- Outer cover over the seams of a robot's wrist, against dust and splashes. At the seams that turn, a lip seal behind it is the main barrier.
- Datum: face of the first part, z across the seam.
- Two lands of 74.4 mm diameter carry it: z = −1.2 to 0 on one part, and 5.5 to 6.7 on the other. Each ends at a shoulder, where the part is about 76 mm across.
- A slit plastic ring, also 74.4 across, fills the gap between the lands.
- At three of the four seams the second land turns against the first, at up to 180°/s.
- It goes on last, over the finished joint, and comes off for repairs without tools.
- At three of the four seams its way on leads over an angled housing: a 76 mm barrel square to the seam's axis, with its capped end 52 mm from that axis.
- Oil mist and hand contact are likely.
- 10,000 a year.

To go on over a 76 mm body and still grip a 74.4 mm land, the ring must stretch. I mould it in NBR, which stands oil, as one closed band without a joint.

Its free bore is 72.8 mm. On the lands it is stretched by about 2%, enough to stay put and close the edge, yet light enough for one land to slide under it at 180°/s. Getting it over a shoulder takes a little over 4%. Getting it past an angled housing takes far more: slantwise over the capped end, the loop is about 112 by 76 mm, or 300 mm round, against the ring's free 229 mm. That is a stretch of about 30%, well below the 200% or more at which NBR breaks, and a pull of some 15 to 20 N in the band, which a hand can manage.

The space between the shoulders is 7.9 mm. At 7.6 mm wide, the ring has 0.15 mm free at each side, so it doesn't rub on the shoulder that turns, and it still laps 1.05 mm onto each land. The plastic ring keeps its middle from sinking into the gap.

The section is 2 mm thick, so it stands a little proud of the body and a finger can roll it off. Its outer edges are chamfered.

The part in FreeCAD (millimetres):

```python
"""Wrist flat ring."""

import FreeCAD as App
import Part
from FreeCAD import Vector

mouth = -53
mate = -58.5
RING = 1.2
RING_STRETCH = 0.021
REBATE = 1.2
REBATE_R = 37.2
WRIST_GAP = mouth - mate


def ring(points):
    """Revolves a half section (r, z) about the z axis."""
    corners = [Vector(r, 0, z) for r, z in points]
    section = Part.Face(Part.makePolygon(corners + corners[:1]))
    return section.revolve(Vector(0, 0, 0), Vector(0, 0, 1), 360)


seat = REBATE_R
low = 0.15 - REBATE
high = WRIST_GAP + REBATE - 0.15

inner, outer = round((1 - RING_STRETCH) * seat, 1), seat + RING

result = ring([(inner, low), (outer - 0.3, low), (outer, low + 0.5), (outer, high - 0.5), (outer - 0.3, high), (inner, high)])
Part.show(result)
```
